Needed: the floor of the battery bay in a welded carrier hull, 200 a year.

- The bay is 316 mm long and 320 mm wide between steel rails. The floor's top must be flush with theirs, since the battery slides in over the rear one.
- The battery weighs 13 kg, is 190 mm wide and lies in the middle. Allow 3 g, about 400 N.
- Two guide bars, 107 mm either side of the centre line, stand on top.
- A fuse box and a battery socket stand on the right, 139 mm from the centre line. Their M4 screws enter from above at 164, 266, 284 and 296 mm from the bay's front.
- Another plate closes the hull 38 mm below, so nobody can hold a nut there.
- Damp and some mud.

The tray is a flat sheet that fills the bay: 316 x 320 mm, laser cut from 2 mm mild steel and welded between the rails. With no folded edge it can sit flush with their tops, and the battery meets no step.

Taken as a strip resting on the side rails, it sees 400 N over the battery's 190 mm width: 22.5 N m in the middle. Its section modulus is 211 mm³, so the stress is about 107 MPa. The welded edges and guide bars lower that.

Four 5.4 mm holes take M4 clinch nuts, pressed in from below before welding. They stay captive over the closed space, and fuse box and socket can be changed from above. The threads are plugged while the hull is painted.

The part in build123d (millimetres):

```python
"""Battery tray."""

from build123d import *

SIDES = (-1, 1)  # left, right
SHEET = 2
RAIL = (20, 40, 2, 3)  # square tube: width, height, wall, corner radius
RAIL_W = RAIL[0]
CLINCH = {3: (4.2, 6.3, 1.5), 4: (5.4, 7.9, 2), 5: (6.4, 8.7, 2)}  # hole, body, height
HULL_W = 360
HULL_REAR = 406
BAY_W = HULL_W - 2 * RAIL_W
BULKHEAD_X = 50
BAY_X = BULKHEAD_X + RAIL_W
BAY_L = HULL_REAR - RAIL_W - BAY_X
POWER_X, POWER_Y, POWER_SCREWS = 386, 139, (-20, -32)
FUSE_X = 285
FUSE_BOLTS = 102
BAY_SCREWS = [POWER_X + x for x in POWER_SCREWS] + [FUSE_X + s * FUSE_BOLTS / 2 for s in SIDES]

with BuildPart() as tray:
    with BuildSketch():
        Rectangle(BAY_L, BAY_W, align=(Align.MIN, Align.CENTER))
        with Locations(*[(x - BAY_X, POWER_Y) for x in BAY_SCREWS]):
            Circle(CLINCH[4][0] / 2, mode=Mode.SUBTRACT)
    extrude(amount=SHEET)

result = tray.part
```
